A robot's tool flange turns in a crossed roller bearing, 40 × 51 × 5, and something has to clamp the bearing's inner ring to it from behind. That is this part.

z = 0 is the inner ring's rear face, and z counts backward. The ring spans Ø40 to Ø44.4 there; outside it is the standing outer ring. The flange's hub inside the bearing ends 0.1 short of z = 0 and has eight M3 threads, 6 deep, on Ø33. A boss of Ø23 continues backward from the hub.

At z = 4 comes the thin end wall of a gear cup, which flexes at every turn and needs 1 mm of free room. Nothing may stand up into that.

The bearing takes a tilting moment of up to 37 N m. The part runs in grease. One per robot, 1,500 robots a year.

Only 3 mm of thickness is free between the bearing and the cup's room, and I use all of it. The screws pull on Ø33 while the bearing pushes back near Ø42, a lever of 4.5 mm, so the ring is bent whenever it is tight. I take quenched and tempered 42CrMo4 for that, turned from bar and parted off.

The outside is Ø43.5: it covers 1.75 mm of the inner ring and stays off the outer one. The bore is Ø23.1, which centres the part on the boss.

A tilt of 37 N m lifts the race with about 4 × 37 / 0.042 = 3.5 kN, spread round the ring. Eight M3 screws at 2 kN each give 16 kN. Not all of that reaches the race: the ring tips under the screws until the edge of its bore rests on the hub. That edge lies 4.65 mm inside the screws, about as far as the race lies outside them, so the hub takes up to half. The race keeps about 8 kN, over twice the lift. The screws' heads are countersunk and lie 0.1 below the rear face, clear of the cup.

The holes are drilled and countersunk in a jig. Tumbling takes off the burrs, and the ring is blackened.

The part in CadQuery (millimetres):

```python
"""Retainer. Clamps the bearing's inner ring to the flange, with its own screws close to the race.

Here z counts forward: the inner ring's rear face lies at z = 61.5, and this part's rear face at 58.5."""

import cadquery as cq

CLEAR = {2.5: 3, 3: 3.4, 4: 4.5, 5: 5.5, 6: 6.6, 8: 9}
SUNK_HEAD = (6.72, 2)
CUP_BOSS = 23
RETAINER, RETAINER_PCD, RETAINER_SUNK = (43.5, 3), 33, 0.1
J6_BEARING_Z = 61.5

COUNTERSINK = SUNK_HEAD[0] + 2 * RETAINER_SUNK


def retainer_outline():
    r, bore, back = RETAINER[0] / 2, CUP_BOSS / 2 + 0.05, J6_BEARING_Z - RETAINER[1]
    return [(bore, back), (r, back), (r, J6_BEARING_Z - 0.2), (r - 0.2, J6_BEARING_Z), (bore + 0.3, J6_BEARING_Z), (bore, J6_BEARING_Z - 0.3)]


result = (
    cq.Workplane("XZ")
    .polyline(retainer_outline())
    .close()
    .revolve(360, (0, 0, 0), (0, 1, 0))
    .faces("<Z")
    .workplane(origin=(0, 0, J6_BEARING_Z - RETAINER[1]))
    .polarArray(RETAINER_PCD / 2, 22.5, 360, 8)
    .cskHole(CLEAR[3], COUNTERSINK, 90)
)
```
